A hobby-size servo turns a switch lever through a pair of spur gears. This is the gear on the servo.

- Mating gear: steel, module 1, 40 teeth, 20° pressure angle, 5 mm wide, teeth thinned by 0.08 mm. The axes are 40 mm apart.
- The lever must turn as far as the servo does.
- The servo's disc horn is 20 mm across and 4.5 mm thick, with four M3 threads on a 14 mm circle. A 5.9 mm hub stands 3 mm above its face.
- Peak torque 2.7 N m, 1 N m in normal use, at up to 400 degrees/s, swinging 45° each way.
- No lubrication is planned.
- We need five a year.

Equal travel at 40 mm between axes means module 1 and 40 teeth here too. What remains open is the material, the width and the play.

Peak torque puts 2.7 / 0.02 = 135 N on a tooth. At 5 mm width, the same as the mating gear, the root sees about 135 / (5 x 1 x 0.39) = 69 MPa. That is about all acetal can take, so the gear is brass C360. It carries this with ease, machines freely and runs dry against steel.

The teeth are thinned by 0.08 mm, which with the mate's makes 0.16 mm of play. At the pitch radius that is 0.46°, harmless for a lever that pushes a bar.

A 6 mm bore centres the gear on the horn's hub, and four 3.4 mm holes take screws into the horn's threads. The blank is turned and reamed first and hobbed last, so the teeth run true to the bore.

The part in FreeCAD (millimetres):

```python
"""Servo gear."""

from math import acos, cos, pi, radians, sin, tan

import FreeCAD as App
import Part
from FreeCAD import Vector

GEAR_MODULE = 1
GEAR_TEETH = 40
GEAR_WIDE = 5
BACKLASH = 0.08
HORN_PILOT = 6
HORN_PCD = 14
CLEAR = {2.5: 2.9, 3: 3.4, 4: 4.5, 5: 5.5, 6: 6.6}
DOWN = Vector(0, 0, -1)


def bolt_circle(x, y, d, count=4, first=45):
    return [(x + d / 2 * cos(radians(first + 360 * k / count)), y + d / 2 * sin(radians(first + 360 * k / count))) for k in range(count)]


def hole(shape, d, deep, *places):
    return shape.cut([Part.makeCylinder(d / 2, deep, place, DOWN) for place in places])


def gear_outline():
    """Involute teeth, 20 degrees, one of them on +X."""
    pitch_r = GEAR_MODULE * GEAR_TEETH / 2
    base_r, root_r, tip_r = pitch_r * cos(radians(20)), pitch_r - 1.25 * GEAR_MODULE, pitch_r + GEAR_MODULE

    def involute(r):
        a = acos(min(base_r / r, 1))
        return tan(a) - a

    def half(r):
        return pi / 2 / GEAR_TEETH - BACKLASH / 2 / pitch_r + involute(pitch_r) - involute(r)

    def flank(k, side):
        points = []
        for r in (root_r, pitch_r, tip_r):
            a = 2 * pi * k / GEAR_TEETH + side * half(r)
            points.append(Vector(r * cos(a), r * sin(a), 0))
        return points

    edges = []
    for k in range(GEAR_TEETH):
        low, high, following = flank(k, -1), flank(k, 1), flank((k + 1) % GEAR_TEETH, -1)
        edges.append(Part.Arc(*low).toShape())
        edges.append(Part.makeLine(low[2], high[2]))
        edges.append(Part.Arc(*reversed(high)).toShape())
        edges.append(Part.makeLine(high[0], following[0]))
    return Part.Face(Part.Wire(edges))


part = gear_outline().extrude(Vector(0, 0, GEAR_WIDE))
part = hole(part, HORN_PILOT, GEAR_WIDE, Vector(0, 0, GEAR_WIDE))
part = hole(part, CLEAR[3], GEAR_WIDE, *[Vector(x, y, GEAR_WIDE) for x, y in bolt_circle(0, 0, HORN_PCD)])

result = part
Part.show(result)
```
